This link of a hanging six-axis arm turns about J1 and carries the shoulder, J2. Coordinates in mm: x forward, y down J1 from the arm's mounting face, z along J2.

- J1 reducer: face y 265, spigot 410 by 25, 24 M12 on 445.
- J1 motor: face y 368, axis z −165; pilot 180, four M12 on 215. Its pinion meshes with a 280 mm gear round J1, y 308 to 330, in oil.
- Cable tube, 120 diameter, through J1.
- J2 at x 350, y 675. Reducer face z 100: spigot 296 by 25, 24 M12 on 320. Same motor behind it, face z 45.
- Balancer pin, 35 diameter, M16: x −270, y 540, face z 234; 29 kN, mostly along x.
- J1's end stop, at radius 254, forward: 39 kN.
- Conduit clamp: two M8 at x −270, y 590, z −21 and 125.
- Side plate: three M8 at x −145, −100 and −55, y 296, z 325.
- Cable post: M8 at x −78, y 368, z 48.
- Zero notches for a 6 mm gauge: at the rear of the rim, y 265, and in J2's reducer face, 135 degrees from x toward y.
- J2 peak torque 12,500 N m. 12 a year.

Two reducers, two motors and a balancer meet here at right angles, so I cast one body in ductile iron. At 12 a year a sand mould pays, and cores make the hollows. It is poured on its side and milled from four sides.

A 610 mm dome holds the J1 gear chamber above a 32 mm deck. From it a hollow cheek with walls of about 20 mm leads to the shoulder. There, reducer and motor share a 28 mm web, enough for the motor's blind threads.

The balancer sits on a solid horn opposite. Its 29 kN acts 172 mm below the deck; on a rounded section of about 197 by 61 mm that bends with some 65 MPa, plus twist, which the iron bears easily. The horn's end also takes the conduit clamp.

A groove in the dome's rim leaves room for the stop, a rocker on the base, and a 24 mm rib across it does the hitting. Filler and drain holes serve the oil rooms.

The part in CadQuery (millimetres):

```python
"""Turret."""

import math
import cadquery as cq


def polar(radius, angle):
    return radius * math.cos(math.radians(angle)), radius * math.sin(math.radians(angle))


def ring(circle_d, count, first=None):
    """Points on a bolt circle; they straddle the x axis unless the first one's angle is given."""
    first = 180 / count if first is None else first
    return [polar(circle_d / 2, first + 360 * k / count) for k in range(count)]


def grid(xs, ys):
    return [(x, y) for x in xs for y in ys]


class Servo:
    def __init__(self, pilot, circle, screw):
        self.pilot, self.circle, self.screw = pilot, circle, screw


class Reducer:
    def __init__(self, flange, body, spigot, case_circle, case_count, case_screw):
        self.flange, self.body, self.spigot = flange, body, spigot
        self.case_circle, self.case_count, self.case_screw = case_circle, case_count, case_screw


PITCH = {3: 0.5, 4: 0.7, 5: 0.8, 6: 1, 8: 1.25, 10: 1.5, 12: 1.75, 14: 1.5, 16: 2, 18: 1, 20: 2.5, 24: 3, 32: 1.5, 35: 1.5, 36: 2}
LEAD_IN = 0.8
CAST_STOCK = 4
PLUG_M = 14
J2_AT = (350, 675)
LARGE_SERVO = Servo(180, 215, 12)  # IEC 60072 flange FF215
PILOT_DEPTH = 5
J1_REDUCER = Reducer(480, 410, 25, 445, 24, 12)
J2_REDUCER = Reducer(345, 296, 25, 320, 24, 12)
NOTCH, NOTCH_LENGTH = 6, 20
TURRET_FACE = 265
CABLE_TUBE = (120, 112, 236)
STOP_RIB = 24
TURRET_D, TURRET_DECK, CHAMBER_TOP = 610, 368, 336
SHOULDER_D, J2_FACE, J2_MOTOR_FACE, MOTOR_POCKET_D = 380, 100, 45, 268
CHEEK_ROWS = [(290, -280, -112, -140, 160, 2.5, 0), (350, -308, -112, -132, 158, 2.5, 0), (410, -342, -118, -104, 144, 2.8, 0),
              (470, -388, -130, -66, 116, 3, 0), (550, -462, -160, -30, 86, 3.5, 0), (640, -505, -195, -18, 78, 3.5, 0)]
CHEEK_ROOM_ROWS = [(362, -292, -132, -108, 136, 2.5, 0), (410, -320, -136, -82, 124, 2.8, 0), (470, -356, -150, -42, 94, 3, 0),
                   (505, -366, -168, -22, 60, 3, 0)]
CORE_HOLE_AT, CORE_PRINT = (232, 425), [(0, -190), (76, -190), (88, 0), (0, 0)]
HORN_TOP = 590
HORN_ROWS = [(325, 175, 240, -70, 130, 3, 0), (420, 205, 262, -55, 140, 3, 0), (520, 238, 294, -45, 150, 4, 0),
             (HORN_TOP + 9, 243, 297, -45, 150, 4, 0)]
HORN_CLAMP_Z = 52
SIDE_PAD, SIDE_PAD_AT, SIDE_PAD_Z, SIDE_PAD_SCREWS = (130, 40), (-100, 296), 325, grid((-145, -100, -55), (296,))
J1_MODULE = 2.5
J1_PINION_TEETH = 22
J1_GEAR_TEETH = 110
J1_CENTRES = J1_MODULE * (J1_PINION_TEETH + J1_GEAR_TEETH) / 2
J1_PAD, J1_PLUG_AT, TURRET_POST_AT, SHAFT_HOLE = (100, -262, 74), (48, 74), (48, -78), 70
J2_PLUGS = ring(236, 2)  # filler and drain
BALANCER_PIVOT = (-270, 540)
BALANCER_FACE = 240
PIN_D = 35
PIN_SEAT = 10
PIN_COLLAR = (60, 6)
PIN_FACE = BALANCER_FACE - PIN_COLLAR[1]
CLAMP_SCREWS = grid((-73, 73), (0,))


def at_x(x, y=0, z=0):
    """A plane across x; points on it are (y, z)."""
    return cq.Plane((x, y, z), (0, 1, 0), (1, 0, 0))


def at_y(y, z=0, x=0):
    """A plane across y; points on it are (z, x)."""
    return cq.Plane((x, y, z), (0, 0, 1), (0, 1, 0))


def at_z(z, x=0, y=0):
    return cq.Plane((x, y, z), (1, 0, 0), (0, 0, 1))


def turn(profile, plane=at_z(0)):
    """Revolves corners (diameter, height) about the plane's normal; a third number chamfers its corner."""
    points, outline = [cq.Vector(p[0] / 2, p[1], 0) for p in profile], []
    for k, (point, given) in enumerate(zip(points, profile)):
        beside = (points[k - 1], points[(k + 1) % len(points)])
        outline += [point + (other - point).normalized() * given[2] for other in beside] if len(given) > 2 else [point]
    half = cq.Workplane(cq.Plane(plane.origin, plane.xDir, plane.yDir * -1))
    return half.polyline([(p.x, p.y) for p in outline]).close().revolve(360, (0, 0), (0, 1))


def rod(d, start, end, plane):
    return turn([(0, start), (d, start), (d, end), (0, end)], plane)


def sink(plane, points, profile):
    tool = turn(profile).val()
    return cq.Workplane(plane).pushPoints(points).eachpoint(lambda loc: tool.moved(loc), True)


def drill(plane, points, d, depth):
    """Plain holes. Here and below, a positive depth goes against the plane's normal and a negative one along it."""
    return sink(plane, points, [(0, 0), (d, 0), (d, -depth), (0, -depth)])


def tap(plane, points, m, depth):
    """Blind threads, with the tap drill two pitches deeper."""
    way, pitch = -math.copysign(1, depth), PITCH[m]
    core, floor = m - pitch, abs(depth) + 2 * pitch
    return sink(plane, points, [(0, 0), (m, 0), (m, -depth), (core, -depth), (core, way * floor), (0, way * (floor + 0.3 * core))])


def seat(plane, d, depth, points=((0, 0),)):
    """A bore that centres something, with its lead-in."""
    return sink(plane, points, [(0, 0), (d + 2 * LEAD_IN, 0), (d, -math.copysign(LEAD_IN, depth)), (d, -depth), (0, -depth)])


def slab(plane, size, height):
    return cq.Workplane(plane).rect(*size).extrude(height)


def motor_seat(plane, servo, way, depth):
    """Pilot bore and four threads for a servo's flange."""
    return seat(plane, servo.pilot, way * PILOT_DEPTH).add(tap(plane, ring(servo.circle, 4), servo.screw, way * depth))


def case_holes(reducer):
    return ring(reducer.case_circle, reducer.case_count)


def zero_notch(plane, radius, angle, way=1):
    """A zero notch, from its inner end outwards, in a face that looks that way along the plane's normal."""
    inner_end = cq.Plane((*polar(radius, angle), 0), (*polar(1, angle), 0), (0, 0, way))
    return (
        cq.Workplane(cq.Plane(plane.location * inner_end.location))
        .center(NOTCH_LENGTH / 2, 0)
        .slot2D(NOTCH_LENGTH + NOTCH, NOTCH)
        .extrude(-NOTCH)
    )


def reducer_seat(plane, reducer, way, depth):
    """Spigot bore and ring of threads for a reducer's case."""
    return seat(plane, reducer.body, way * (reducer.spigot + 2)).add(tap(plane, case_holes(reducer), reducer.case_screw, way * depth))


def draft_off(plane, size, pull):
    """What stands beyond the plane, to be cut off, leaving a roof of 1.5 degrees whose ridge lies on the parting."""
    fall = size / 2 * math.tan(math.radians(1.5))
    across = cq.Vector(pull).cross(plane.zDir)
    return (
        cq.Workplane(cq.Plane(plane.origin, pull, across))
        .polyline([(-size / 2, -fall), (0, 0), (size / 2, -fall), (size / 2, 30), (-size / 2, 30)])
        .close()
        .extrude(size / 2, both=True)
    )


def count_up_to(values, limit):
    return sum(value <= limit for value in values)


def cast_section(x, y0, y1, z0, z1, power, parting, slope):
    """The outline across x: y0 to y1 wide at the parting, z0 to z1 high; both halves lean in by the draft."""
    y, half, edges = (y0 + y1) / 2, (y1 - y0) / 2, []
    for high in (z1 - parting, z0 - parting):
        lean = min(slope * abs(high), 0.6 * half)
        turns = [k * math.pi / 400 for k in range(401)]
        rise = [abs(math.sin(t)) ** (2 / power) if 0 < k < 400 else 0 for k, t in enumerate(turns)]
        fine = [cq.Vector(x, y + (half - lean * r) * math.copysign(abs(math.cos(t)) ** (2 / power), math.cos(t)), parting + high * r)
                for t, r in zip(turns, rise)]
        run = [0]
        for a, b in zip(fine, fine[1:]):
            run.append(run[-1] + (b - a).Length)
        spots = [(count_up_to(run, s) - 1, s) for s in (run[-1] * k / 12 for k in range(1, 12))]
        points = [fine[0], *(fine[i] + (fine[i + 1] - fine[i]) * ((s - run[i]) / (run[i + 1] - run[i])) for i, s in spots), fine[-1]]
        ways = [cq.Vector(0, -lean, way * high).normalized() * (run[-1] / 12) for way in (1, -1)]
        edges.append(cq.Edge.makeSpline(points, ways, parameters=list(range(13)), scale=False))
    return cq.Wire.assembleEdges(edges)


def even_rows(rows, count):
    """Rows at even steps, on curves that pass through the given ones without overshooting them."""
    steps = [b[0] - a[0] for a, b in zip(rows, rows[1:])]
    rates = [[(v - u) / h for u, v in zip(a, b)] for a, b, h in zip(rows, rows[1:], steps)]
    slopes = [rates[0], *([2 * p * q / (p + q) if p * q > 0 else 0 for p, q in zip(a, b)] for a, b in zip(rates, rates[1:])), rates[-1]]
    for i in range(count):
        x = rows[0][0] + i * sum(steps) / (count - 1)
        k = min(count_up_to([row[0] for row in rows], x), len(steps)) - 1
        t, h = (x - rows[k][0]) / steps[k], steps[k]
        yield [(1 + 2 * t) * (1 - t) ** 2 * a + t * (1 - t) ** 2 * h * p + t * t * (3 - 2 * t) * b + t * t * (t - 1) * h * q
               for a, b, p, q in zip(rows[k], rows[k + 1], slopes[k], slopes[k + 1])]


UPRIGHT = cq.Plane((0, 0, 0), (0, 1, 0), (0, 0, 1))


def cast_body(rows, plane=UPRIGHT):
    """A smooth solid along the plane's x through the rows."""
    slope = math.tan(math.radians(2))
    sections = [cast_section(*row, slope).moved(plane.location) for row in even_rows(rows, 2 * len(rows) + 2)]
    return cq.Workplane(obj=cq.Solid.makeLoft(sections))


def turret_outside():
    half, far, near = J1_PAD
    shoulder, pivot = at_z(0, *J2_AT), at_z(0, *BALANCER_PIVOT)
    dome = (
        cq.Workplane("XY")
        .polyline([(0, TURRET_FACE - CAST_STOCK), (TURRET_D / 2, TURRET_FACE - CAST_STOCK), (TURRET_D / 2, 346), (0, 364)])
        .close()
        .revolve(360, (0, 0), (0, 1))
        .edges("%CIRCLE")
        .edges(">Y")
        .fillet(24)
    )
    pad = (
        cq.Workplane(at_y(330))
        .polyline([(far, 4 - half), (0, -half - 3), (near, 1 - half), (near, half - 1), (0, half + 3), (far, half - 4)])
        .close()
        .extrude(60)
        .edges("|Y")
        .edges("<Z or >Z")
        .fillet(12)
    )
    roof = (
        cq.Workplane(at_x(0))
        .polyline([(330, -280), (TURRET_DECK + 3, -280), (TURRET_DECK + 9, 0), (TURRET_DECK + 3, 280), (330, 280)])
        .close()
        .extrude(120, both=True)
    )
    floor = J2_MOTOR_FACE - CAST_STOCK
    recess = J2_FACE - J2_REDUCER.spigot + 2
    side_pad = (
        cq.Workplane(at_z(220, *SIDE_PAD_AT))
        .placeSketch(cq.Sketch().rect(SIDE_PAD[0] + 6, SIDE_PAD[1] + 6).vertices().fillet(12))
        .extrude(SIDE_PAD_Z + CAST_STOCK - 220, taper=1.5)
    )
    return (
        dome.union(pad.intersect(roof))
        .union(cast_body(HORN_ROWS))
        .cut(draft_off(at_y(HORN_TOP + 7, 0, BALANCER_PIVOT[0]), 340, (0, 0, 1)))
        .union(turn([(0, -20), (76, -20, 8), (82, 0), (70, BALANCER_FACE + CAST_STOCK), (0, BALANCER_FACE + CAST_STOCK)], pivot))
        .union(cast_body(CHEEK_ROWS))
        .union(turn([(0, -40), (SHOULDER_D - 44, -40), (SHOULDER_D - 12, -28), (SHOULDER_D, 0), (SHOULDER_D - 8, J2_FACE - 16),
                     (SHOULDER_D - 28, J2_FACE + CAST_STOCK), (0, J2_FACE + CAST_STOCK)], shoulder))
        .cut(turn([(0, -120), (MOTOR_POCKET_D + 50, -120), (MOTOR_POCKET_D + 20, floor, 6), (0, floor)], shoulder))
        .cut(turn([(0, recess), (J2_REDUCER.body - 12, recess, 3), (J2_REDUCER.body - 8, J2_FACE + 10), (0, J2_FACE + 10)], shoulder))
        .union(side_pad)
    )


def turret_room():
    """The gear chamber of J1, and the groove in the rim, with a rib across it for the stop."""
    chamber, low = J1_REDUCER.body - 2 * CAST_STOCK, TURRET_FACE - 20
    room = turn([(0, low - 10), (TURRET_D - 28, low - 10), (TURRET_D - 34, 328, 12), (J1_REDUCER.flange - 4, 332, 6), (J1_REDUCER.flange + 4, low),
                 (chamber, low), (chamber, CHAMBER_TOP, 3), (0, CHAMBER_TOP)], at_y(0))
    return room.cut(slab(at_y(TURRET_FACE - CAST_STOCK, 0, (TURRET_D + J1_REDUCER.flange) / 4), (STOP_RIB, 80), 80))


def cheek_room():
    return cast_body(CHEEK_ROOM_ROWS).union(turn(CORE_PRINT, at_z(0, *CORE_HOLE_AT)))


half, far, near = J1_PAD
deck, horn = at_y(TURRET_DECK), at_y(HORN_TOP, HORN_CLAMP_Z, BALANCER_PIVOT[0])
turret = turret_outside().cut(turret_room()).cut(cheek_room())

# J1: reducer above, motor and cable tube below, as the arm hangs
turret = (
    turret.cut(rod(TURRET_D + 20, TURRET_FACE - 10, TURRET_FACE, at_y(0)))
    .cut(reducer_seat(at_y(TURRET_FACE), J1_REDUCER, -1, 23))
    .cut(slab(at_y(TURRET_DECK, (far + near) / 2), (near - far + 4, 2 * half + 10), 15))
    .cut(motor_seat(at_y(TURRET_DECK, -J1_CENTRES), LARGE_SERVO, 1, 18))
    .cut(drill(deck, [(-J1_CENTRES, 0)], SHAFT_HOLE - 6, TURRET_DECK - CHAMBER_TOP + 1))
    .cut(seat(deck, CABLE_TUBE[0], 40))
    .cut(drill(deck, [J1_PLUG_AT], PLUG_M, 40))
    .cut(tap(deck, [TURRET_POST_AT], 8, 14))
)

# J2: reducer on one side of the cheek, motor on the other
turret = (
    turret.cut(rod(SHOULDER_D, J2_FACE, J2_FACE + 40, at_z(0, *J2_AT)))
    .cut(reducer_seat(at_z(J2_FACE, *J2_AT), J2_REDUCER, 1, 22))
    .cut(drill(at_z(J2_MOTOR_FACE), [J2_AT], MOTOR_POCKET_D, 10))
    .cut(motor_seat(at_z(J2_MOTOR_FACE, *J2_AT), LARGE_SERVO, -1, 18))
    .cut(drill(at_z(J2_FACE), [J2_AT], SHAFT_HOLE, 60))
    .cut(drill(at_z(J2_FACE, *J2_AT), J2_PLUGS, PLUG_M, 60))
    .cut(zero_notch(at_y(TURRET_FACE), TURRET_D / 2 - 16, 270, -1))
    .cut(zero_notch(at_z(J2_FACE, *J2_AT), J2_REDUCER.flange / 2 - 3, 135))
)

# Balancer pivot, conduit clamp and side plate
turret = (
    turret.cut(drill(at_z(PIN_FACE), [BALANCER_PIVOT], 90, -16))
    .cut(seat(at_z(PIN_FACE), PIN_D, PIN_SEAT, [BALANCER_PIVOT]))
    .cut(tap(at_z(PIN_FACE - PIN_SEAT), [BALANCER_PIVOT], 16, 29))
    .cut(slab(horn, (240, 90), 20))
    .cut(tap(horn, CLAMP_SCREWS, 8, 14))
    .cut(slab(at_z(SIDE_PAD_Z, *SIDE_PAD_AT), (150, 60), 10))
    .cut(tap(at_z(SIDE_PAD_Z), SIDE_PAD_SCREWS, 8, 18))
)

result = turret
```
